- Guides a sprung pointer with which a robot is calibrated. The pointer's ball may move by at most 0.1 to either side.
- Datum: lower end of the tubular holder, z upward.
- Holder: 25.4 outside, seat 20 in diameter and 14 deep. One M3 x 8 screw comes in from the side at z = 7, its head on the outside.
- Pointer: ground stainless rod, 5.97 in diameter, sliding 34. Its ball ends at z = -38.
- A 10 mm collar on the rod rests on the guide at z = 21, pressed down with 4.7 N; it snaps back there after each touch.
- Little lubrication, indoors.
- 10 a year; it should be replaceable when worn.

Play at the ball depends on how long the guide is. I run the 6 mm bore from z = -3 to 21, which is 24 mm or four diameters. With 0.03 mm of clearance the ball then moves about 0.06 mm to either side.

Phosphor bronze slides on ground stainless steel with little grease, and takes the collar's knocks. The guide is turned from bar, with plug, neck and bore cut in one chucking, so that the pointer is true to the holder.

The plug is 19.96 mm across and 13 mm long, which leaves 1 mm in the seat. A 3 mm flange of the holder's diameter stops against its end. Above the plug, a 10 mm neck carries the bore up to the collar and matches it in diameter. One M3 thread in the plug holds the guide against the spring, and frees it for replacement.

The part in CadQuery (millimetres):

```python
"""Pointer guide. z = 0 is the holder's lower end."""

import cadquery as cq

EDGE = 0.5  # broken edges
SLIP_PLAY = 0.04
HOLDER_D = 25.4
HOLDER_SEAT = (20, 14)
GUIDE_FLANGE = 3  # the pointer's bronze guide, in the holder's seat
GUIDE_PLUG = 13
GUIDE_NECK = (10, 21)  # diameter, and where it ends
GUIDE_SCREW = (3, 7, 45)  # thread, place and direction
POINTER_D = 6  # the robot is calibrated with it; it slides up against a spring when it meets the work plate or a hand

guide_screw = (
    cq.Workplane("YZ")
    .circle(GUIDE_SCREW[0] / 2)
    .extrude(HOLDER_D)
    .rotate((0, 0, 0), (0, 0, 1), GUIDE_SCREW[2])
    .translate((0, 0, GUIDE_SCREW[1]))
)

flange, plug, neck = HOLDER_D / 2, (HOLDER_SEAT[0] - SLIP_PLAY) / 2, GUIDE_NECK[0] / 2
guide = (
    cq.Workplane("XZ")
    .polyline([
        (0, -GUIDE_FLANGE), (flange - EDGE, -GUIDE_FLANGE), (flange, EDGE - GUIDE_FLANGE), (flange, 0), (plug, 0), (plug, GUIDE_PLUG - EDGE), (plug - EDGE, GUIDE_PLUG),
        (neck, GUIDE_PLUG), (neck, GUIDE_NECK[1]), (0, GUIDE_NECK[1]),
    ])
    .close()
    .revolve(360, (0, 0, 0), (0, 1, 0))
    .faces(">Z").workplane(origin=(0, 0, GUIDE_NECK[1]))
    .hole(POINTER_D)
    .edges(cq.selectors.RadiusNthSelector(0))  # both ends of the bore
    .chamfer(0.3)
    .cut(guide_screw)
)

result = guide
```
